In a barrier gearmotor, a bronze worm-wheel rim needs a hub that turns freely on its shaft when the drive is released, and drives it through dogs otherwise. The hardened shaft is 22.94 mm in diameter, and the hub lives between a shim (the datum) and a driver disc 16.3 mm behind it. The rim has a 72 mm bore and a 3 mm inward lip with a 48 mm hole; the lip's rear face is 5.8 mm behind the shim, and four M5 screws pass through it at 31 mm radius, 90° apart. Four dog fingers, 44.8° wide between radii of 26 and 35 mm and with 3° of taper on their flanks, reach 2.8 mm forward past the driver's front face. They carry up to 34 N m. The hub runs in grease, and 3,000 are made a year.

Ductile iron runs well on a hard, greased shaft and costs less than bronze, so the hub needs no bush. It is turned from continuously cast bar, with bore and rim seat cut in one chucking to keep them true to each other.

The bore is 23 mm, for 0.06 mm of running play. At 16.1 mm long, the hub has 0.2 mm of end play. Only a narrow nose around the bore runs against the driver; the dogs' crests stand 0.2 mm short of it, so they don't rub.

Four gaps, 45.2° wide and 3 mm deep, take the fingers. Their flanks have the same 3° taper, and 0.5 mm stays free beyond the tips. The M5 threads sit in the solid between the gaps, through 10.2 mm.

The seat, 71.94 mm, only centres the rim. The torque passes through the four clamped screws: 34 / 0.031 = 1,100 N in all.

CAD program (OpenSCAD, mm):

```openscad
// Wheel hub. Z is the shaft's axis and points forward; the shim's rear face, the datum, is at z = -3.

$fn = 96;
eps = 0.01;

function polar(radius, angle) = [radius * cos(angle), radius * sin(angle)];

LEAD_IN = 0.5;  // the chamfer at the mouth of a seat
WHEEL_Y = -89;
MOTOR_Y = -168;
MOTOR_Z = -18.5;
MOTOR_TILT = 3.4;
WHEEL_MIDDLE = round(10 * (MOTOR_Z + (WHEEL_Y - MOTOR_Y) * tan(MOTOR_TILT))) / 10;  // level with the worm's axis
WHEEL_FACE = 16;
WHEEL_SEAT_D = 72;
WHEEL_PLAY = 0.06;
WHEEL_LIP = 3;
WHEEL_FRONT = WHEEL_MIDDLE + WHEEL_FACE / 2;
WHEEL_SCREWS = [for (k = [0:3]) polar(31, 90 * k)];  // M5; they carry the torque, and the seat only centres the rim
HUB_BORE = 23;
HUB_FRONT = -3.1;
HUB_BACK = -19.2;
HUB_NOSE_D = 32;
HUB_PLAY = 0.1;
DOG_COUNT = 4;
DOG_HEIGHT = 3;
DOG_GAP = 0.3;
DOG_DRAFT = 3;
DOG_GAP_ANGLE = 45.2;
DOG_GAP_FLOOR = 21;
DOG_GAP_ROUND = 4.2;
DRIVER_FRONT = HUB_BACK - HUB_PLAY;
HUB_CREST = DRIVER_FRONT + DOG_GAP;

// A gap between two dogs, on +X, with radial flanks; its sides lean in by the draft angle.
module dog_gap() {
    half = DOG_GAP_ANGLE / 2;
    hull()
        for (x = [DOG_GAP_FLOOR + DOG_GAP_ROUND, WHEEL_SEAT_D / 2 + 10], side = [-1, 1])
            translate([x, side * (x * tan(half) - DOG_GAP_ROUND / cos(half)), -eps])
                cylinder(h = DOG_HEIGHT + eps,
                         r1 = DOG_GAP_ROUND + eps * tan(DOG_DRAFT),
                         r2 = DOG_GAP_ROUND - DOG_HEIGHT * tan(DOG_DRAFT));
}

// What is milled away between the dogs; first is the angle of one gap's middle.
module dog_gaps(z, first) {
    for (k = [0:DOG_COUNT - 1])
        translate([0, 0, z])
            rotate([0, 0, first + k * 360 / DOG_COUNT])
                dog_gap();
}

// The wheel hub's half section (radius, z): its outside and its bore.
module hub_profile() {
    bore = HUB_BORE / 2;
    nose = HUB_NOSE_D / 2;
    seat = (WHEEL_SEAT_D - WHEEL_PLAY) / 2;
    lip = WHEEL_FRONT - WHEEL_LIP;
    polygon([
        [nose, HUB_BACK],
        [nose + 1, HUB_CREST],
        [seat, HUB_CREST],
        [seat, lip - 1],
        [seat - 1, lip],
        [nose, lip],
        [nose, HUB_FRONT],
        [bore, HUB_FRONT],
        [bore, HUB_BACK + LEAD_IN],
        [bore + LEAD_IN, HUB_BACK]
    ]);
}

difference() {
    rotate_extrude($fn = 180) hub_profile();
    dog_gaps(HUB_CREST, 180 / DOG_COUNT);
    for (p = WHEEL_SCREWS)
        translate([p[0], p[1], HUB_BACK - 1])
            cylinder(h = HUB_FRONT - HUB_BACK + 2, r = 5 / 2);
}
```
